This frame stiffens a small survey boat behind its mast, and holds the water sampler within reach of the aft hatch. Build rate: 150 a year.

Datum: centreline; z from the ground.
- Formed shells, with some scatter: keel inside flat at z 67 to 48 mm out, then rising at 18 degrees to sides 244 mm out at z 260, but raised to about z 91 between 65 and 120 mm out; deck underside at z 317.
- M3 screws from aft: pump (0.29 kg) at x -49, z 241 and 289; valves (0.15 kg) at x 12 and 60, z 231; sensor at x -42 and -14, z 212.
- Battery and transducer leads pass within 50 mm of the centreline, z 160 to 180.
- Signal leads and hoses pass at x 0 to 55, z 285 to 300.
- 18 mm nuts hang under the deck at x -22 and 70.
- A 20 mm drain hose passes near x 120, z 190.
- Bilge water runs underneath. Shocks reach 3 g.

It is a rib, so it needs most of its rim and little in the middle. I cut it from 4 mm ABS sheet, which bonds to the shells and is as thick as a 4 mm long M3 insert. Six 4 mm holes take those inserts. The sampler weighs under 0.5 kg, 13 N at 3 g.

Four windows follow the traffic. A low one, 110 x 104 mm, passes the heavy leads. One that opens through the top edge, from x -36 to 90, passes signals and hoses and clears both nuts. Two side windows, 104 x 144 mm, let the drain hose through and save mass. Between them stand posts 48 mm wide; the starboard one narrows to 21 mm at its head, between the top window and the side window.

The outline keeps 2 mm from both shells for adhesive, set by two feet on the keel and two pips under the deck. A half-round notch, 16 mm wide, at the keel drains the bilge.

The part in CadQuery (millimetres):

```python
"""Aft frame, drawn flat: y is the height above the ground, and the thickness runs aft along z from the fore face at z = 0."""

import math
import cadquery as cq

LENGTH, BEAM, HEIGHT = 1020, 520, 270
SKIN = 3  # nominal; the hull is formed keel up over a raised tool, which leaves its bottom the thickest part
KEEL_Z = 64
KNUCKLE_Z, DECK_Z, TOP_Z = KEEL_Z + 196, KEEL_Z + 256, KEEL_Z + HEIGHT
STERN_Y = -LENGTH / 2
KNUCKLE_LINE = [(243, STERN_Y), (255, -290), (BEAM / 2, -40), (253, 150), (225, 280), (165, 388), (76, 474), (0, LENGTH / 2)]
DECK_LINE = [(219, STERN_Y), (219, -290), (217, -40), (208, 140), (184, 255), (134, 348), (62, 424), (0, 458)]
FOOT_LINE = [(222, STERN_Y), (231, -290), (232, -40), (214, 105), (176, 195), (118, 268), (52, 320), (0, 340)]  # the sides run on down to the keel
DECK_LIP = 7
HULL_LIP = 11
DECK_EDGE = 9
HULL_EDGE = 9
KEEL_HALF, KEEL_R, DEADRISE = 48, 40, 18
TUNNEL_Z, TUNNEL_X, TUNNEL_DRAFT, TUNNEL_R = KEEL_Z + 50, 70, 5, 12
TUNNEL_KNEE_Y, TUNNEL_RAMP = -230, 22
UNDER_DECK_Z = DECK_Z - SKIN
FLOOR_Z = KEEL_Z + SKIN
INSERT_D = 4
GLUE_LINE, BOND_GAP = 0.2, 2  # the gap takes the scatter of the formed shells, and is filled with adhesive
PUMP_X = -28
PUMP_Z = KEEL_Z + 201
SENSOR_Z = KEEL_Z + 148
VALVE_X = 36
VALVE_Z = KEEL_Z + 185
PUMP_FEET = [(-21, -24), (-21, 24)]
VALVE_FEET = [(-24, -18), (24, -18)]
SENSOR_FEET = [(-14, 0), (14, 0)]
BULKHEAD_T = 4
AFT_FRAME_Y = -166
STRETCH = 30  # the length of hull and deck modelled, aft from the frame's station
KEEL_FOOT_X, KEEL_FOOT_W, PIP_X, PIP_W, LIMBER_R = 25, 30, 104, 16, 8
FRAME_WINDOWS = [(0, KEEL_Z + 78, 110, 104), (27, UNDER_DECK_Z, 126, 76), (-155, KEEL_Z + 146, 104, 144), (155, KEEL_Z + 146, 104, 144)]
SIDES = (-1, 1)


def tan(degrees):
    return math.tan(math.radians(degrees))


def cos(degrees):
    return math.cos(math.radians(degrees))


def plan(line, inset=0, z=0):
    """Points and inward normals of a plan line, from the starboard quarter round the bow to the port quarter."""
    points = [cq.Vector(x, y, z) for x, y in line + [(-x, y) for x, y in line[-2::-1]]]
    stations = [0]
    for a, b in zip(KNUCKLE_LINE + KNUCKLE_LINE[-2::-1], KNUCKLE_LINE[1:] + KNUCKLE_LINE[-2::-1]):
        stations.append(stations[-1] + math.dist(a, b))
    curve = cq.Edge.makeSpline(points, parameters=stations)
    steps = [stations[-1] * k / 60 for k in range(61)]
    inward = [cq.Vector(0, 0, 1).cross(curve.tangentAt(s, mode="parameter")).normalized() for s in steps]
    return [(curve.positionAt(s, mode="parameter") + n * inset, n) for s, n in zip(steps, inward)]


def ring(points):
    """The closed outline through these points, with a straight stern."""
    side = cq.Edge.makeSpline(points, parameters=list(range(len(points))))
    return cq.Wire.assembleEdges([side, cq.Edge.makeLine(points[-1], points[0])])


def walls(low, high, depth):
    """The solid ruled between two plan lines, its sides taken in by depth."""
    leans = [math.hypot(1, (b - a).dot((n + m).normalized()) / (b.z - a.z)) for (a, n), (b, m) in zip(low, high)]
    return cq.Solid.makeLoft([ring([p + n * (depth * k) for (p, n), k in zip(line, leans)]) for line in (low, high)], True)


def hull_body(depth):
    """A stretch of the hull as one solid, up to the knuckle and ending at the frame: its outside at depth 0, its inside at depth SKIN."""
    # flat keel and vee panels
    corner, wide = KEEL_HALF - depth * tan(DEADRISE / 2), BEAM / 2 + 20
    rise = depth + (wide - corner) * tan(DEADRISE)
    bottom = (
        cq.Workplane("XZ", origin=(0, AFT_FRAME_Y, KEEL_Z))
        .polyline([(-corner, depth), (corner, depth), (wide, rise), (wide, HEIGHT), (-wide, HEIGHT), (-wide, rise)])
        .close()
        .extrude(STRETCH)
        .edges("|Y")
        .edges("<Z")
        .fillet(KEEL_R - depth)
    )

    # the ramp at the fore end of the tunnel
    roof, knee, sole = TUNNEL_Z + depth, TUNNEL_KNEE_Y + depth * tan(TUNNEL_RAMP / 2), KEEL_Z - 34
    low, high = [(TUNNEL_X - depth / cos(TUNNEL_DRAFT) - (TUNNEL_Z - z) * tan(TUNNEL_DRAFT), z) for z in (sole - 10, roof + 10)]
    side = cq.Workplane("XZ").polyline([low, (BEAM, low[1]), (BEAM, high[1]), high]).close().extrude(LENGTH)
    tunnel = (
        cq.Workplane("YZ")
        .polyline([(knee, sole), (knee + (roof - sole) / tan(TUNNEL_RAMP), sole), (knee, roof)])
        .close()
        .extrude(BEAM / 2)
        .intersect(side)
        .faces("<X")
        .edges("not (|Y or #Y)")
        .fillet(TUNNEL_R + depth)
    )

    def vee_edge(edge):
        """Whether an edge bounds a vee panel lengthwise, outboard of the rounded keel."""
        c = edge.Center()
        vee_z = KEEL_Z + depth + (abs(c.x) - corner) * tan(DEADRISE)
        return abs(c.x) > KEEL_HALF + 10 and abs(c.z - vee_z) < 0.01 and edge.BoundingBox().ylen > 1

    return (
        bottom.intersect(walls(plan(FOOT_LINE, 0, KEEL_Z - 1), plan(KNUCKLE_LINE, HULL_LIP, KNUCKLE_Z), depth))
        .cut(tunnel)
        .cut(tunnel.mirror("YZ"))
        .edges()
        .filter(vee_edge)
        .fillet(HULL_EDGE - depth)
    )


def deck_body(depth):
    """A stretch of the deck as one solid, from the knuckle up and ending at the frame: its outside at depth 0, its inside at depth SKIN."""
    foot, top = plan(KNUCKLE_LINE, DECK_LIP, KNUCKLE_Z + SKIN), plan(DECK_LINE, 0, DECK_Z)
    run_on = SKIN / (DECK_Z - KNUCKLE_Z - SKIN)
    return (
        cq.Workplane(origin=(0, AFT_FRAME_Y - STRETCH / 2, 0))
        .rect(2 * BEAM, STRETCH)
        .extrude(DECK_Z - depth)
        .intersect(walls([(a + (a - b) * run_on, n) for (a, n), (b, m) in zip(foot, top)], top, depth))
        .faces(">Z")
        .edges("not |X")
        .fillet(DECK_EDGE - depth)
    )


def slice_plate(body):
    """The fore end of a body, laid flat and given the thickness of a bulkhead."""
    outline = body.faces(">Y").wires().rotate((0, 0, 0), (1, 0, 0), -90).translate((0, 0, AFT_FRAME_Y))
    return cq.Workplane(obj=outline.val()).toPending().extrude(BULKHEAD_T)


def frame_blank():
    """The bulkhead without its openings. It keeps the bond gap from both shells, stands on two feet, and two pips under the flat of the deck gauge the gap there."""
    hull, deck = [slice_plate(body(SKIN + BOND_GAP)) for body in (hull_body, deck_body)]
    width = hull.val().BoundingBox().xlen - 2 * GLUE_LINE
    feet = (
        cq.Workplane()
        .pushPoints([(s * KEEL_FOOT_X, FLOOR_Z + BOND_GAP) for s in SIDES])
        .rect(KEEL_FOOT_W, 2 * BOND_GAP)
        .extrude(BULKHEAD_T)
    )
    pips = (
        cq.Workplane()
        .pushPoints([(s * PIP_X, UNDER_DECK_Z - BOND_GAP) for s in SIDES])
        .rect(PIP_W, 2 * BOND_GAP)
        .extrude(BULKHEAD_T)
    )
    return deck.intersect(cq.Workplane().rect(width, 2 * TOP_Z).extrude(BULKHEAD_T)).union(hull).union(feet).union(pips)


FRAME_UNITS = [((PUMP_X, PUMP_Z), PUMP_FEET), ((VALVE_X, VALVE_Z), VALVE_FEET), ((PUMP_X, SENSOR_Z), SENSOR_FEET)]
FRAME_HOLES = [(a + x, b + y) for (a, b), holes in FRAME_UNITS for x, y in holes]


def bulkhead(windows, *holes):
    """windows are (x, z, width, height), holes (diameter, places)."""
    plate = frame_blank()
    for x, z, width, height in windows:
        window = cq.Workplane(origin=(x, z, 0)).box(width, height, 4 * BULKHEAD_T).edges("|Z").fillet(min(width, height) / 6)
        plate = plate.cut(window)
    for d, places in holes:
        plate = plate.cut(cq.Workplane().pushPoints(places).circle(d / 2).extrude(BULKHEAD_T))
    return plate


result = bulkhead(FRAME_WINDOWS, (INSERT_D, FRAME_HOLES), (2 * LIMBER_R, [(0, FLOOR_Z + BOND_GAP)]))
```
